Under the rear of a floor robot, this part carries a 4 mm mop cloth, which hook tape holds so that it comes off for washing, presses it to 3 mm on the floor and wets it evenly; owners pull it off by hand. Sizes in mm run from the robot's centre and up from the floor: the water tank's belly lies at 8 within 108 to each side (ahead of 129.5 back it is narrower, at most 92 left and 82 right), with two blocks hanging to 5.4 at ±40, their rear faces 79.35 back, and a forward-facing wall 129.5 back with 11 wide, 0.8 deep grooves at ±100, whose lower edges are at 14.9. Water drips at 104 left and 75 back; the part may reach from 60 to 180 back and up to 21 beside the tank, but within 33 of the middle it must end 173.5 from the centre for a docking nozzle, and 50,000 are needed a year.

The cloth should wet the whole track, so the plate takes nearly all the room: a segment of a circle of 175 mm radius with rounded corners, 309 mm wide, starting 67 mm back. Its underside is 3 mm up, which squeezes the cloth by a quarter.

Water arrives at one end, so it falls into a gutter along the front. Seven holes 30 mm apart stand on weirs 1.2 mm high. The gutter fills from end to end before any hole drips, and all get a share.

The plate is 2 mm thick. A rim stiffens it, reaching 19.5 mm above the floor beside the tank and cut down to 8 mm beneath it. The gutter's rear wall meets the hanging blocks, and two catches meet the tank's wall, so the plate can't shift either way. The catches are 1.6 mm thick and 10.9 mm long to the nose, and bend about 0.7 mm, a strain of 1.4%. A 35 degree ramp lets them go at a pull.

It is moulded in clear ABS. Windows under the catches avoid slides.

CAD program (FreeCAD, mm):

```python
"""Mop plate."""

import math

import FreeCAD as App
import Part
from FreeCAD import Vector

THIN = 2
DRAFT, RIB_DRAFT, SHUT_OFF = 1, 0.6, 3
NOZZLE_Y = -75
TANK_LOW = 8
TANK_WING_Y = -124
TANK_BELLY = 113
TANK_LEDGE = 5
MOP_R, MOP_FRONT, MOP_CORNER, MOP_LOW, MOP_RIM, MOP_FLANGE, MOP_NOTCH = 175, -67, 12, 3, 19.5, 2.5, 33
CATCH_X = 100
CATCH_W = 10
CATCH_Z = 15
GUTTER_Y = NOZZLE_Y - 5
CATCH_RAMP = 0.9  # where the catch's exit ramp ends, over its groove's edge
FAR = 250  # beyond the body
UP = Vector(0, 0, 1)


def grown(height, draft=DRAFT):
    """What a drafted wall gains over that height."""
    return height * math.tan(math.radians(draft))


def prism(x0, x1, y0, y1, z0, z1, draft=DRAFT):
    """The rectangle at z0, drawn to z1; it narrows on the way by the draft."""
    x0, x1 = sorted((x0, x1))
    inset = grown(abs(z1 - z0), draft)
    low, high = (0, inset) if z1 > z0 else (inset, 0)
    # a wedge narrows along its y, so it is drawn lying down and then stood up
    wedge = Part.makeWedge(
        x0 + low, min(z0, z1), -y1 + low, -y1 + high, x0 + high,
        x1 - low, max(z0, z1), -y0 - low, -y0 - high, x1 - high,
    )
    return wedge.rotated(Vector(0, 0, 0), Vector(1, 0, 0), 90)


def mop_outline(more, z):
    y = MOP_FRONT - MOP_CORNER
    x = math.sqrt((MOP_R - MOP_CORNER) ** 2 - y ** 2)
    angle = math.degrees(math.atan2(y, x))
    corner, front = MOP_CORNER + more, MOP_FRONT + more
    return Part.Wire([
        Part.makeCircle(corner, Vector(x, y, z), UP, angle, 90),
        Part.makeLine(Vector(x, front, z), Vector(-x, front, z)),
        Part.makeCircle(corner, Vector(-x, y, z), UP, 90, 180 - angle),
        Part.makeCircle(MOP_R + more, Vector(0, 0, z), UP, 180 - angle, 360 + angle),
    ])


def mop_prism(more, z0, z1, draft=DRAFT):
    """The mop's outline at z0, drawn to z1; it narrows on the way by the draft."""
    narrow = more - grown(abs(z1 - z0), draft)
    return Part.makeLoft([mop_outline(more, z0), mop_outline(narrow, z1)], True, True)


def mop_notch():
    """Relief under the emptying port."""
    block = Part.makeBox(2 * MOP_NOTCH, FAR, THIN, Vector(-MOP_NOTCH, -FAR, MOP_LOW))
    return block.cut(Part.makeCylinder(MOP_R - 1.5, THIN + 2, Vector(0, 0, MOP_LOW - 1)))


CATCH_Y = TANK_WING_Y - TANK_LEDGE - 0.25


def catch_window(side):
    return Part.makeBox(CATCH_W, 2.5, THIN, Vector(side * CATCH_X - CATCH_W / 2, CATCH_Y - 2.5, MOP_LOW))


floor, belly, drips = MOP_LOW + THIN, TANK_BELLY - TANK_LEDGE, [(x, NOZZLE_Y - 1) for x in range(-90, 91, 30)]
nose = CATCH_Z + CATCH_RAMP  # a lead-in above it, and under it a 35 degree ramp that lets go when the plate is pulled down
catch_points = [
    (CATCH_Y, floor),
    (CATCH_Y + 1.6, floor),
    (CATCH_Y + 1.3, nose + 2.9),
    (CATCH_Y + 0.2, nose + 2.9),
    (CATCH_Y - 1, nose + 0.5),
    (CATCH_Y - 1, nose),
    (CATCH_Y - 0.1, nose - 1.3),
]
catch_wire = Part.makePolygon([Vector(-FAR, y, z) for y, z in catch_points + catch_points[:1]])
catch = Part.Face(catch_wire).extrude(Vector(2 * FAR, 0, 0))

rim = mop_prism(0, MOP_LOW, floor)
rim = rim.fuse(mop_prism(-MOP_FLANGE, floor, MOP_RIM, RIB_DRAFT))
rim = rim.cut(mop_prism(-MOP_FLANGE - 1.8, MOP_RIM, floor, RIB_DRAFT))
for side in (1, -1):
    rim = rim.cut(prism(side * 120, side * FAR, -103, -99, MOP_RIM, MOP_RIM - 4))
rim = rim.cut(prism(-belly - 0.4, belly + 0.4, -FAR, FAR, MOP_RIM, TANK_LOW))  # low where it passes under the tank
rim = rim.removeSplitter()

ribs = prism(-FAR, FAR, GUTTER_Y - 0.6, GUTTER_Y + 0.6, floor, TANK_LOW)  # rear wall of the gutter
ribs = ribs.multiFuse(
    [prism(x - 0.6, x + 0.6, -FAR, GUTTER_Y, floor, TANK_LOW) for x in (-75, -40, 40, 75)]
    + [prism(side * 122, side * FAR, -106, -104.4, floor, MOP_RIM - 2, RIB_DRAFT) for side in (1, -1)]
).removeSplitter()
inside = Part.Face(mop_outline(-MOP_FLANGE - 1, MOP_LOW)).extrude(Vector(0, 0, MOP_RIM - MOP_LOW))
ribs = ribs.common(inside)

plate = rim.fuse(ribs).removeSplitter()
plate = plate.cut(mop_notch())
# weirs: the gutter fills from end to end before any hole drips
plate = plate.multiFuse([Part.makeCone(1.9, 1.9 - grown(1.2), 1.2, Vector(x, y, floor)) for x, y in drips])
for x, y in drips:
    plate = plate.cut(Part.makeCylinder(1.6 / 2, THIN + 1.2, Vector(x, y, MOP_LOW)))
for side in (1, -1):
    plate = plate.cut(catch_window(side))
    x = side * CATCH_X
    sides = prism(x - CATCH_W / 2, x + CATCH_W / 2, CATCH_Y - 10, CATCH_Y + 10, floor, MOP_RIM, SHUT_OFF)
    plate = plate.fuse(catch.common(sides))

result = plate.removeSplitter()
Part.show(result)
```
